A slotted optical switch tells a solar tracker's controller where mid travel is. We need the flag that it reads, one on each of two axes.

Datum: the wheel's axis, with the switch on +x at mid travel. The flag mounts on the wheel's boss, 60 mm across, which has two M3 threads at 26.5 mm radius, at 45° and 135°. A locknut 45 mm across stands up through the middle.

The switch's slot is 5 mm wide and open from 44 to 52 mm radius. Its lower side lies 1.75 mm below the boss's face.

The wheel turns up to 163° each way. After a power cut the controller must know at once which way to turn for home. Loads are negligible. 50 a year.

A narrow flag would mark mid travel, but from anywhere else the switch would read the same on both sides. I make the vane half a ring. The beam is blocked on one side of mid travel and open on the other, over the whole 163°, and the straight edge on the wheel's diameter marks home.

The outer radius is 49 mm, so it enters the slot by 5 mm and stays 3 mm off its bottom. The 46 mm bore leaves 0.5 mm round the locknut. At 1.5 mm thick, and lying flat on the boss, the vane runs in the middle of the slot with 1.75 mm on each side.

Stainless 304 sheet stays flat and opaque and needs no coating. It is laser-cut, complete with its two 3.4 mm holes, and has no bends.

The part in OpenSCAD (millimetres):

```openscad
// Vane. Its edge crosses the optical switch at mid travel.

$fn = 256;

eps = 0.01;

clear_3 = 3.4;
vane_r = 49;
vane_bore = 46;
vane_t = 1.5;
vane_screw_r = 26.5;

module vane() {
    linear_extrude(vane_t)
        difference() {
            circle(vane_r);
            circle(vane_bore / 2);
            translate([-vane_r - 1, -vane_r - 1])
                square([2 * vane_r + 2, vane_r + 1]);
            for (a = [45, 135])
                rotate(a)
                    translate([vane_screw_r, 0])
                        circle(clear_3 / 2);
        }
}

vane();
```
